The front hatch of our crawler robot needs a mount for its driving camera. The camera is 115 × 26 × 22 deep with round ends, weighs 110 g, and has two M3 threads in its back, 80 apart and 7 deep. Its lead leaves the middle of the back.

It looks out through a slot of 116 × 27 in the 2.28 mm painted steel hatch, and its face must stand 5 mm proud of the outside. It goes in from the front. No screw may show on the hatch, which is flat for at least 20 mm round the slot. Behind the hatch there are 38 mm to the next wall; the lead crosses that room straight and leaves through a grommet in the wall, right behind the camera.

Expect jolts from the tracks, and spray. Yearly need: 40.

With no screws allowed through the hatch, the holder is bonded behind it and the camera is screwed to the holder. It is a small box with a broad rim, printed in PA12 powder: pocket, rim and holes come in one piece without a mould.

Depth follows from the camera: 22 less 5 proud less 2.28 of sheet puts the pocket's floor 14.7 mm behind the hatch's inner face. A 4 mm floor brings the whole to 18.7 mm and leaves 19 for screw heads and lead.

The pocket is 115.6 × 26.6, so the camera slides in with 0.3 mm all round; the walls are 2.7. The rim, 143 × 54 and 2.5 thick, gives over 4,000 mm² of bond for a 110 g camera.

Two 3.4 mm holes take M3 × 8 screws, which reach 4 mm into the camera. The lead leaves through a 10 mm hole. Spray can enter round the camera, so that hole needs sealing at assembly.

The model, in CadQuery:

```python
"""Camera holder. z = 0 under the camera's back; its rim is bonded behind the hatch."""

import cadquery as cq

CLEAR = {2.5: 2.9, 3: 3.4, 4: 4.5, 5: 5.5, 6: 6.6, 8: 9, 10: 11, 12: 13.5}  # ISO 273 medium
ORIGIN = [(0, 0)]

CAMERA_SCREWS = [(-40, 0), (40, 0)]
HATCH_T = 2.28
HULL_CAMERA = (115, 26, 22)
CAMERA_PROUD = 5


def rounded_block(length, width, radius, z0, z1):
    """An upright block from z0 to z1, centred on the z axis, with rounded corners."""
    return (
        cq.Workplane("XY", origin=(0, 0, z0))
        .rect(length, width)
        .extrude(z1 - z0)
        .edges("|Z")
        .fillet(radius)
    )


length, high, deep = HULL_CAMERA
top = deep - CAMERA_PROUD - HATCH_T

body = rounded_block(length + 6, high + 6, 12, -4, top)
flange = rounded_block(length + 28, high + 28, 12, top - 2.5, top)
pocket = rounded_block(length + 0.6, high + 0.6, high / 2, 0, top)

holder = (
    body.union(flange)
    .cut(pocket)
    .copyWorkplane(cq.Workplane("XY"))
    .pushPoints(CAMERA_SCREWS)
    .hole(CLEAR[3], 4)
    .copyWorkplane(cq.Workplane("XY"))
    .pushPoints(ORIGIN)
    .hole(10, 4)
)

result = holder
```
